A small underarm control for a prosthesis has a U-shaped aluminium channel. Two cross posts are wanted in it: one is the pivot of a moulded paddle, the other holds a nylon insert.

- The channel's sides are 1 mm thick and 13 mm apart inside, with 2.7 mm holes in line.
- An M2.5 × 5 screw comes from each side into each post.
- The paddle's hole is 4.1 mm, and it swings by 17° thousands of times. A spring coil of 4.6 mm bore lies round the same post.
- The insert's hole is 4.2 mm.
- Tightening the screws must not pinch the paddle or draw the sides together.
- Side force: about 60 N. Sweat gets in; 600 a year.

The post has to be a spacer as well as a pin. It is exactly 13 mm long, so the screws clamp the channel's sides on its ends and the paddle stays free between them.

At 4 mm outside it runs in the paddle with 0.1 mm of play and leaves the spring 0.3 mm all round. An M2.5 thread goes right through. That is simpler than two blind holes, and the screws reach 4 mm in from each end without meeting. The wall outside the thread is 0.75 mm; 60 N in mid-span bends it with about 37 MPa.

Free-cutting brass C360 taps cleanly, slides well on nylon and doesn't rust. It is turned from bar, with 0.2 mm edges that let it slip through paddle and coil. The same piece serves both posts.

The model, in build123d:

```python
"""Key sleeve."""

from build123d import *

KEY_W = 15
KEY_T = 1
KEY_SLEEVE_D = 4
KEY_IN = KEY_W / 2 - KEY_T


def tube_section(bore, outside, z0, z1, edge):
    """The half section of a ring with its four edges broken."""
    a, b = bore / 2, outside / 2
    return [(a + edge, z0), (b - edge, z0), (b, z0 + edge), (b, z1 - edge), (b - edge, z1), (a + edge, z1), (a, z1 - edge), (a, z0 + edge)]


outline = tube_section(2.5, KEY_SLEEVE_D, -KEY_IN, KEY_IN, 0.2)

with BuildPart() as body:
    with BuildSketch(Plane.XZ):
        Polygon(*outline, align=None)
    revolve(axis=Axis.Z)

result = body.part
```
